Design the last gear in the drive axle of a 120 kg wheeled robot. It turns the differential.

- Torque is 75 N m continuous and 150 N m at kerbs, at 120 rpm, in both directions.
- The mating pinion is case-hardened, with 17 straight teeth of module 1.5 and a pressure angle of 20°. Its axis is 69.75 mm from the gear's.
- The differential offers a 72 mm seat, 30 mm long, that ends at a flange. Six M6 screws come through the 8 mm flange on an 85 mm circle and reach 12 mm beyond its face.
- Measured from that face, the pinion's teeth run from −2 to 20 mm. Another gear's hub starts at 28 mm.
- The case leaves a radius of 61 mm.
- It runs in fluid grease, filled for life.

120 gears a year.

Centre distance and pinion fix the tooth count: 2 × 69.75/1.5 − 17 = 76. The outside diameter is then 117 mm, which leaves 2.5 mm to the case.

I make the gear 18 mm wide, so the pinion overlaps it by 2 mm at each end. At 75 N m the teeth carry 75/0.057 = 1,316 N, and the contact stress is 475 × √(1,316/(18 × 25.5) × 93/76) = 890 MPa. Soft steel would pit under that. So the teeth are hobbed in 16MnCr5 and case-hardened, 0.4 mm deep to 58 HRC.

Hardening moves the bore, so the 72 mm seat is ground afterwards to bring the gear true on the differential. Six M6 threads run right through on the 85 mm circle. They leave 3.5 mm of wall to the bore and nearly 10 mm to the tooth roots.

The model, in CadQuery:

```python
"""Final gear. The face of the differential's flange lies on z = -14, and z runs away from the flange."""

import math
import cadquery as cq


def rad(degrees):
    return math.radians(degrees)


def polar(r, degrees):
    return r * math.cos(rad(degrees)), r * math.sin(rad(degrees))


BACKLASH = 0.08  # of the module, off each gear's tooth


def gear_outline(module, teeth, plane):
    """20 degree involute teeth, one of them centred on +x."""
    pitch = module * teeth / 2
    base, root, tip = pitch * math.cos(rad(20)), pitch - 1.25 * module, pitch + module
    involute = lambda r: math.tan(a := math.acos(min(1, base / r))) - a
    half = lambda r: math.degrees((math.pi / 2 - BACKLASH) / teeth + involute(pitch) - involute(r))
    start = max(base, root + 0.3 * module)
    foot = min(half(start) + math.degrees(0.2 * module / root), 175 / teeth)
    wire = plane.moveTo(*polar(root, -foot))
    for middle in (360 * k / teeth for k in range(teeth)):
        rising, falling = (
            [polar(r, middle + side * half(r)) for r in (start, (start + tip) / 2, tip)] for side in (-1, 1)
        )
        wire = (
            wire.lineTo(*rising[0])
            .threePointArc(rising[1], rising[2])
            .threePointArc(polar(tip, middle), falling[2])
            .threePointArc(falling[1], falling[0])
            .lineTo(*polar(root, middle + foot))
            .threePointArc(polar(root, middle + 180 / teeth), polar(root, middle + 360 / teeth - foot))
        )
    return wire.close()


STAGE_2 = (1.5, 17, 76)
DIFF_D = 72
FINAL_Z = (-14, 4)
CHAMFER = 0.5

# The gear's bore, with its chamfers
bore = (
    cq.Workplane("XZ")
    .polyline([
        (0, FINAL_Z[0]),
        (DIFF_D / 2 + CHAMFER, FINAL_Z[0]),
        (DIFF_D / 2, FINAL_Z[0] + CHAMFER),
        (DIFF_D / 2, FINAL_Z[1] - CHAMFER),
        (DIFF_D / 2 + CHAMFER, FINAL_Z[1]),
        (0, FINAL_Z[1]),
    ])
    .close()
    .revolve(360, (0, 0), (0, 1))
)

gear = (
    gear_outline(*STAGE_2[::2], cq.Workplane("XY", origin=(0, 0, FINAL_Z[0])))
    .extrude(FINAL_Z[1] - FINAL_Z[0])
    .cut(bore)
    .faces(">Z")
    .workplane(origin=(0, 0, FINAL_Z[1]))
    .polarArray(42.5, 0, 360, 6)
    .hole(6)
)

result = gear
```
